A stir bar 12 mm long follows two disc magnets, 8 mm across and 5 mm thick, that spin beneath its glass tube; this part holds those magnets on their spindle. Measured up from the bearing's inner ring, the 4 mm spindle ends at 9.3 mm and the underside of a 150 °C block is at 17.5 mm. The inner ring is 5.6 mm across, and the shield and outer ring round it stand still. The nearest spindle is 28 mm away and carries the same load of magnets, and fixed posts and tubes up to 8 mm across stand 20 mm from the axis. It turns at up to 2,000 rpm with about 1.5 N mm of torque. Ten go in each heater, so 3,000 a year.

The field should reach the bar with as little gap as possible, so the carrier is 16.8 mm tall and runs 0.7 mm under the block, with the magnets flush in its top. Aluminium doesn't divert the field and takes the heat. It is turned from bar, then the pockets are milled.

The pockets sit 5 mm off the axis, which puts the poles 10 mm apart, close to the bar's length. A 21 mm head leaves 1.45 mm of wall outside them and 7 mm to the next carrier. At 2,000 rpm each 2.1 g magnet pulls outward with only 0.5 N.

A 5.6 mm nose, 0.5 mm high, rests on the inner ring alone. The 4 mm bore is blind, 10.5 mm deep, so the spindle's end doesn't reach the bottom. A 12 mm collar gives an M3 set screw 4 mm of thread.

CAD program (CadQuery, mm):

```python
"""Magnet carrier."""

from math import radians, tan
import cadquery as cq

SIDES = (-1, 1)
Z_BLOCK = 88
PLATE_T = 13.5
Z_PLATE = 56
Z_ISLAND = Z_PLATE + PLATE_T
SHAFT_D = 4
BEARING_FLANGE = (10.3, 1)
RING_D = 5.6
NOSE = 0.5
Z_CARRIER, MAGNET_GAP = Z_ISLAND + BEARING_FLANGE[1], 0.7
CARRIER_D, CARRIER_T, CARRIER_H, CARRIER_HUB, CARRIER_BORE = 21, 6.5, Z_BLOCK - MAGNET_GAP - Z_CARRIER, 8, 10.5
COLLAR_D, COLLAR_H = 12, 6  # round the carrier's set screw
COLLAR_Z = CARRIER_H - CARRIER_T - COLLAR_H / 2
MAGNET_T = 5
MAGNET_R = 5
MAGNET_POCKET = 8.1


def turned(profile):
    """A solid of revolution about z from (radius, z) corners."""
    return cq.Workplane("XZ").polyline(profile).close().revolve(360, (0, 0, 0), (0, 1, 0))


CARRIER_STEPS = [(RING_D, 0, NOSE), (CARRIER_HUB, NOSE, COLLAR_Z - COLLAR_H / 2), (COLLAR_D, COLLAR_Z - COLLAR_H / 2, CARRIER_H - CARRIER_T),
                 (CARRIER_D, CARRIER_H - CARRIER_T, CARRIER_H)]  # nose, hub, collar, head: diameter, from, to

# shaft bore, up from z = 0, with the drill's point
bore = turned([(0, 0), (SHAFT_D / 2, 0), (SHAFT_D / 2, CARRIER_BORE), (0, CARRIER_BORE + SHAFT_D / 2 / tan(radians(70)))])
set_screw = cq.Workplane("XZ", origin=(0, 0, COLLAR_Z)).circle(1.5).extrude(COLLAR_D)

carrier = (
    turned([(0, 0), *[(d / 2, z) for d, *ends in CARRIER_STEPS for z in ends], (0, CARRIER_H)])
    .cut(bore)
    .faces(">Z").workplane(origin=(0, 0, CARRIER_H))
    .pushPoints([(s * MAGNET_R, 0) for s in SIDES])
    .hole(MAGNET_POCKET, MAGNET_T)
    .cut(set_screw)
)

result = carrier
```
